A robot's hand is a fork that tilts about the wrist's head. One cheek is carried by a reducer, which also fixes the hand sideways. This part steadies the other cheek, and a small drive shaft passes through it. Datum: the head's far face; outward is positive.

- The head has a 54 bore, 18 deep, open behind, and six M6 threads on a 78 circle.
- The cheek holds a 6818 bearing (bore 90) at 21 to 34 and a 90 mm seal lip at 6 to 16.
- This joint must not fix the hand sideways.
- Two 7002 bearings (32 outside) for the drive shaft sit at −21 to −12 and 31 to 40; between them the shaft's spacer is 19 across.
- A gear sweeps past at 48 and beyond.
- Load: 4.5 kN across the axis. Grease inside.
- 300 a year.

The outside is the journal of one joint and the inside is the housing of another, so both are turned on one axis in 42CrMo4.

A 53.96 spigot centres the part in the head. The 89.99 journal runs on to 40 mm and carries both the seal's lip and the bearing. It slides in the bearing's inner ring, so the reducer alone fixes the hand sideways, and nothing has to be pressed through the bearing or the seal.

The journal's rear edge is a smooth 25° cone that starts at 85.5 across. The part goes in from outside, spigot first, and this edge meets the seal's lip. A 90 mm lip asks for 4.5 mm off the diameter; a chamfer of 0.5 mm would take off only 1 mm, and the lip could catch on it and tear. The cone ends at 4.8, short of the seal at 6, and starts just outside the screw holes, which reach out to 84.6.

Inside, two 31.99 seats hold the drive shaft's bearings. A 28 bore between them, 43 long, gives both outer rings a shoulder to be preloaded against.

Six M6 screws pass through the full 40 mm on the 78 circle. Their 10 mm heads stay within the journal's diameter, so the bearing can come off over them. They stand up to 46, which leaves 2 mm under the passing gear.

The model, in build123d:

```python
"""Trunnion. z points outward along the joint's axis; the head's far face, the brief's datum, lies at z = 64."""

import math
from typing import NamedTuple
from build123d import *

X, Y, Z = Vector(1, 0, 0), Vector(0, 1, 0), Vector(0, 0, 1)
ON_PLANE = (Align.CENTER, Align.CENTER, Align.MIN)


def polar(radius, angle):
    return radius * math.cos(math.radians(angle)), radius * math.sin(math.radians(angle))


def facing(way, x=0, y=0, z=0):
    """The plane through a point that looks along way."""
    return Plane((x, y, z), x_dir=Y if abs(way.X) > 0.5 else X, z_dir=way)


class Ring(NamedTuple):
    """A ring of screws: how many, on which circle, their thread, and the angle of the first."""
    count: int
    circle: float
    thread: int
    first: float = 0

    @property
    def points(self):
        return [polar(self.circle / 2, self.first + 360 * k / self.count) for k in range(self.count)]


class Holes(NamedTuple):
    """Holes that enter a plane against its normal: drill, depth, and the thread if they are tapped; a slot is longer by its stretch, along the plane's x."""
    plane: Plane
    points: list
    drill: float
    depth: float
    thread: float = 0
    pitch: float = 0
    thread_depth: float = 0
    reamed: bool = False
    stretch: float = 0


class Round(NamedTuple):
    """A turned shape along z: where it starts, then (diameter, up to z) outside and inside; land is the outside step that a seal's lip runs on, and the end that has its cone."""
    start: float
    outside: list
    inside: list = []
    land: tuple = ()


CLEARANCE = {3: 3.4, 4: 4.5, 5: 5.5, 6: 6.6, 8: 9, 10: 11, 12: 13.5, 16: 17.5, 20: 22, 24: 26}


def plain(plane, points, thread, depth):
    return Holes(plane, points, CLEARANCE[thread], depth)


EDGE = 0.5
SLIP = 0.04  # a spigot's play, taken off the spigot
SNUG = 0.01
SEAL_CONE, SEAL_DROP = 25, {20: 2, 48: 3.5, 50: 3.5, 68: 4, 90 - SNUG: 4.5}  # DIN 3760 lead-in: its angle, and how far under each land's diameter it starts; at 20 degrees it would run in under the cheek's seal
HEAD_Y = 64
CROSS_BORE = 54
CROSS_SEATS = [(32 - SNUG, 52), (28, 95), (32 - SNUG, 104)]
TRUNNION = Round(43, [(CROSS_BORE - SLIP, HEAD_Y), (90 - SNUG, 104)], CROSS_SEATS, land=(1, -1))  # it slides in the cheek's bearing: the reducer in the other cheek alone fixes the hand sideways
TRUNNION_SCREWS = Ring(6, 78, 6, 30)


def outline(points, plane=Plane.XY):
    """A sketch through points (x, y); a third number rounds that corner, or bevels it if negative."""
    with BuildSketch(plane) as sketch:
        Polygon(*[p[:2] for p in points], align=None)
        for x, y, radius in (p for p in points if len(p) > 2):
            (fillet if radius > 0 else chamfer)(sketch.vertices().sort_by_distance((x, y, 0))[0], abs(radius))
    return sketch.sketch


def spin(points, plane=Plane.XY, mode=Mode.ADD):
    """Revolves points (radius, height) about the plane's normal."""
    revolve(outline(points, Plane(plane.origin, plane.x_dir, -plane.y_dir)), Axis(plane.origin, plane.z_dir), mode=mode)


def drill(*groups):
    for holes in groups:
        if holes.stretch:
            with BuildSketch(holes.plane) as slots, Locations(*holes.points):
                SlotCenterToCenter(holes.stretch, holes.drill)
            extrude(slots.sketch, amount=-holes.depth, mode=Mode.SUBTRACT)
            continue
        with Locations(holes.plane), Locations(*holes.points):
            for diameter, depth in ((holes.drill, holes.depth), (holes.thread, holes.thread_depth)):
                if diameter:
                    with Locations((0, 0, -depth)):
                        Cylinder(diameter / 2, depth + 4, align=ON_PLANE, mode=Mode.SUBTRACT)


def contour(start, steps, outward=1, land=()):
    """Points (radius, z) along turned steps, each outer corner chamfered and a seal's land led in by its cone; outward is -1 in a bore."""
    points = []
    for k, (diameter, end) in enumerate(steps):
        r, low = diameter / 2, steps[k - 1][1] if k else start
        for other, z, way in ((k - 1, low, 1), (k + 1, end, -1)):
            proud = not 0 <= other < len(steps) or outward * (r - steps[other][0] / 2) > 0
            edge, angle = (SEAL_DROP[diameter] / 2, SEAL_CONE) if land == (k, -way) else (EDGE, 45)
            edge = edge if not 0 <= other < len(steps) else min(edge, abs(r - steps[other][0] / 2))
            points += [(r - outward * edge, z), (r, round(z + way * edge / math.tan(math.radians(angle)), 4))][::way] if proud else [(r, z)]
    return [p for p, before in zip(points, [None, *points]) if before is None or math.dist(p, before) > 1e-6]


def turned(shape, plane=Plane.XY):
    end = shape.outside[-1][1]
    bore = contour(shape.start, shape.inside, -1) if shape.inside else [(0, shape.start)]
    if not shape.inside or shape.inside[-1][1] < end:
        bore = [*bore[:-2], (shape.inside[-1][0] / 2, shape.inside[-1][1]), (0, shape.inside[-1][1])] if shape.inside else bore
        bore.append((0, end))
    spin(contour(shape.start, shape.outside, land=shape.land) + bore[::-1], plane)


def key_shape(key, diameter, middle, play=0):
    """The sketch of a key on the floor of its seat, on the +x side of a shaft along z."""
    with BuildSketch(Plane((diameter / 2 - key.height / 2, 0, middle), x_dir=Z, z_dir=X)) as sketch:
        SlotOverall(key.length + play, key.width + play)
    return sketch.sketch


def keyseat(key, diameter, middle):
    extrude(key_shape(key, diameter, middle), amount=key.height, dir=X, mode=Mode.SUBTRACT)


def grooved(groove):
    r = groove.diameter / 2
    mouth = r - 3 if groove.inside else r + 3
    spin([(r, groove.start), (mouth, groove.start), (mouth, groove.end), (r, groove.end)], mode=Mode.SUBTRACT)


TRUNNION_HOLES = plain(facing(Z, z=104), TRUNNION_SCREWS.points, 6, 104 - HEAD_Y)
shape = TRUNNION
holes = [TRUNNION_HOLES]
keyseats = ()
grooves = ()

with BuildPart() as part:
    turned(shape)
    for groove in grooves:
        grooved(groove)
    for key in keyseats:
        keyseat(*key)
    drill(*holes)

result = part.part
```
